On a mains circuit board, one conductor must join twelve thyristor leads to a 50 A supply. The board's own copper is 0.1 mm thick.

Datum: the row of leads, y = 0, with x = 0 at its middle. The leads to join are at x = -99 and -86.45, and again at every 36 mm, six times in all. Each lead is 1.4 mm wide and 0.8 mm deep, and carries half waves, 35 A rms. Other leads, at up to 400 V to these, stand 5.45 mm beside them.

The conductor lies flat on the board and is soldered to the copper under it. Neighbouring components leave it the strip from y = 4 to 14 and x = -112 to 112, and down to y = 1 between x = -105 and 105. Two go on each board; that makes 6,000 a year.

Board copper 8 mm wide and 0.1 mm thick would carry 62.5 A/mm², so the current needs a solid bar. I use ETP copper, 222 x 8 x 2.5 mm: 20 mm², or 2.5 A/mm² at 50 A.

Twelve fingers reach from the bar toward the leads. Each is 2.5 mm wide and 3.5 mm long and ends 1.1 mm short of its lead, where solder on the board's copper closes the gap. At 35 A a finger sees 5.6 A/mm², but only over that short length. Their narrow shape keeps them 3.5 mm from the neighbouring leads.

The whole outline is blanked in one stroke across the strip, which 6,000 a year supports. Finger roots and tips are rounded to R1.2 and the bar's corners to R2. The bar is tumbled, then tinned so that it takes solder.

CAD program (CadQuery, mm):

```python
"""Bus bar. The origin is the middle of its underside, at y = 9 from the row of leads; the fingers point to -Y, toward the leads."""

import cadquery as cq

BLANK_R = 2  # corners of the blanks
INPUT_TAPS = (153, 169, 186, 205, 226, 249)  # one entry for each channel; only their number is used here
SCR_LEAD_PITCH = 5.45
CHANNEL_PITCH, CHANNEL_FIRST = 36, -96
CHANNELS = [CHANNEL_FIRST + k * CHANNEL_PITCH for k in range(len(INPUT_TAPS))]
PAIR_X = (-CHANNEL_PITCH / 4, CHANNEL_PITCH / 4)  # the two antiparallel thyristors of a channel
ROW_MID = (CHANNELS[0] + CHANNELS[-1]) / 2
BAR = (222, 8, 2.5)
FINGER_X, FINGER_W, FINGER_L, FINGER_R = (PAIR_X[0], PAIR_X[1] - SCR_LEAD_PITCH), 2.5, 3.5, 1.2  # from the bar to one anode and one cathode
FINGERS = [x + dx - ROW_MID for x in CHANNELS for dx in FINGER_X]

fingers = (
    cq.Workplane("XY")
    .pushPoints([(x, -BAR[1] / 2) for x in FINGERS])
    .rect(FINGER_W, 2 * FINGER_L)
    .extrude(BAR[2])
    .edges("|Z")
    .fillet(FINGER_R)
)

# upright edges where the fingers meet the bar
roots = cq.selectors.BoxSelector(
    (FINGERS[0] - FINGER_W, -BAR[1] / 2 - 0.1, 0.1),
    (FINGERS[-1] + FINGER_W, -BAR[1] / 2 + 0.1, BAR[2] - 0.1),
)

bar = (
    cq.Workplane("XY")
    .rect(*BAR[:2])
    .extrude(BAR[2])
    .edges("|Z")
    .fillet(BLANK_R)
    .union(fingers)
    .edges(roots)
    .fillet(FINGER_R)
)

result = bar
```
